Last wheel of the hoist's gearbox: it turns the hollow shaft that drives the rope drum, at 19 rpm.

It meshes with a pinion of 13 teeth, module 4, right-hand helix of 10 degrees, profile shift +0.3, at a centre distance of 158.4 mm. The reduction is 5 to 1. Stations are from the casing's end face. The pinion's teeth run from 51 to 105 mm. The hollow shaft has a shoulder at 34 mm and an involute spline, module 2 with 30 teeth, from 58 to 102.5 mm; a spacer holds the wheel from 104 mm on. The gear case's rim, 130 mm in radius inside, ends at 50 mm. Screw heads begin at 106 mm, 125 mm from the axis.

The torque is 2.19 kN m with 10 % overload, always in the same direction, since the load hangs on it. Splash oil. A broken tooth drops the load. 2000 a year.

Five to one against 13 teeth makes 65, left-handed, with a profile shift of -0.3 to keep the centre distance. The teeth carry 2.19 kN m / 0.132 m = 16.6 kN, the highest tooth force in the gearbox. So I use 20MnCr5, forged, hobbed and case-hardened.

The wheel's tips reach 134.8 mm, further out than the case's rim. The teeth must therefore lie between 50 and 106 mm. They run from 53 to 103 mm, with 3 mm to spare at each end.

The hub fills the length from shoulder to spacer, 70 mm, so the wheel cannot shift. It needs no key: the spline sees 73 kN / (30 x 44.5 x 3.6 mm) = 15 MPa.

Between hub and rim a 16 mm web saves weight. It stands in the middle of the teeth, so their tangential force does not tip the rim. Under the tooth roots at least 12 mm of rim remains, three modules. The sides of hub and rim slope by 7 degrees to leave the forging die.

The part in CadQuery (millimetres):

```python
"""Output wheel."""

from math import acos, atan, cos, degrees, pi, radians, sin, tan
import cadquery as cq

FORGE_DRAFT = 7
FORGE_FILLET = 5
HELIX, ROOT_FILLET = 10, 0.38  # degrees, and modules


class Gear:
    def __init__(self, module, teeth, start, end, shift=0.0, helix=0, angle=20, backlash=None):
        self.module, self.teeth = module, teeth
        self.start, self.end = start, end
        self.shift, self.helix, self.angle = shift, helix, angle
        self.backlash = 0.06 * module if backlash is None else backlash
        self.r = module * teeth / 2 / cos(radians(helix))


WHEEL_3 = Gear(4, 65, 53, 103, -0.3, -HELIX)
DRUM_SPLINE = (2, 30)
SPLINE_PLAY, SPLINE_ADDENDUM = 0.08, 0.8  # mm, and modules by which the teeth of a hub stand inside the pitch circle
OUTPUT_HUB = (34, 104)
HUB_R, RIM_R, WEB = 49, 111, 16


def polar(r, angle):
    return cq.Vector(r * cos(radians(angle)), r * sin(radians(angle)), 0)


def evenly(count, start=0):
    return [start + k * 360 / count for k in range(count)]


def twist(g, length):
    return degrees(length * tan(radians(g.helix)) / g.r)


def middle(span):
    return (span[0] + span[1]) / 2


def lean(length, angle=FORGE_DRAFT):
    return abs(length) * tan(radians(angle))


def tooth_outline(g, grown=0.0):
    """Involute teeth with rounded roots, the first on +x; grown gives the broached hole that takes them."""
    pressure = atan(tan(radians(g.angle)) / cos(radians(g.helix)))
    base, tip = g.r * cos(pressure), g.r + g.module * (1 + g.shift) + grown
    root = g.r - g.module * ((SPLINE_ADDENDUM if grown else 1.25) - g.shift)
    thickness = pi * g.r / g.teeth + 2 * g.shift * g.module * tan(pressure) - g.backlash + grown

    def half_angle(r):
        roll = acos(min(base / r, 1))
        return degrees(thickness / (2 * g.r) + tan(pressure) - pressure - tan(roll) + roll)

    slope = acos(min(base / root, 1))
    run = ROOT_FILLET * g.module * tan(pi / 4 - slope / 2) if g.module > 2 else 0  # fine teeth have sharp roots
    foot, toe, edges = root + run * cos(slope), half_angle(root) + degrees(run / root), []
    radii = [foot + share * (tip - foot) for share in (0, 0.4, 1)]
    for centre in evenly(g.teeth):
        for side in (-1, 1):
            flank = [polar(r, centre + side * half_angle(r)) for r in radii]
            edges.append(cq.Edge.makeThreePointArc(*flank))
            if run:
                edges.append(cq.Edge.makeTangentArc(polar(root, centre + side * toe), polar(1, centre + side * (toe - 90)), flank[0]))
        edges.append(cq.Edge.makeLine(*[polar(tip, centre + side * half_angle(tip)) for side in (-1, 1)]))
        edges.append(cq.Edge.makeLine(polar(root, centre + toe), polar(root, centre + 360 / g.teeth - toe)))
    return cq.Wire.combine(edges)[0]


def tooth_sketch(g, grown=0.0):
    """The outline of the teeth, laid at their start."""
    wire = tooth_outline(g, grown).moved(cq.Location(cq.Vector(0, 0, g.start)))
    return cq.Workplane("XY", origin=(0, 0, g.start)).add(wire).toPending()


def wheel_side(way):
    """One side of a forged wheel, from the end of its hub over the web to the face of its rim."""
    hub, face = [span[way > 0] for span in (OUTPUT_HUB, (WHEEL_3.start, WHEEL_3.end))]
    web = middle((WHEEL_3.start, WHEEL_3.end)) + way * WEB / 2
    return [(HUB_R - lean(hub - web), hub), (HUB_R, web), (RIM_R, web), (RIM_R + lean(face - web), face)]


g, rim = WHEEL_3, WHEEL_3.r - 2 * WHEEL_3.module
width, web_middle = g.end - g.start, middle((g.start, g.end))

spline = Gear(*DRUM_SPLINE, *OUTPUT_HUB, backlash=0.03)
spline_hole = tooth_sketch(spline, SPLINE_PLAY).extrude(spline.end - spline.start)

body = (
    cq.Workplane("XZ")
    .polyline([(0, OUTPUT_HUB[0]), *wheel_side(-1), (rim, g.start), (rim, g.end), *wheel_side(1)[::-1], (0, OUTPUT_HUB[1])])
    .close()
    .revolve(360, (0, 0, 0), (0, 1, 0))
    # the corners where the web meets the hub and the rim
    .edges("%CIRCLE")
    .filter(lambda e: abs(abs(e.Center().z - web_middle) - WEB / 2) < 0.01)
    .fillet(FORGE_FILLET)
    .cut(spline_hole)
)

teeth = tooth_sketch(g).twistExtrude(width, twist(g, width), clean=False)
core = cq.Workplane("XY", origin=(0, 0, g.start - 1)).circle(rim).extrude(width + 2)

result = teeth.cut(core, clean=False).union(body)
```
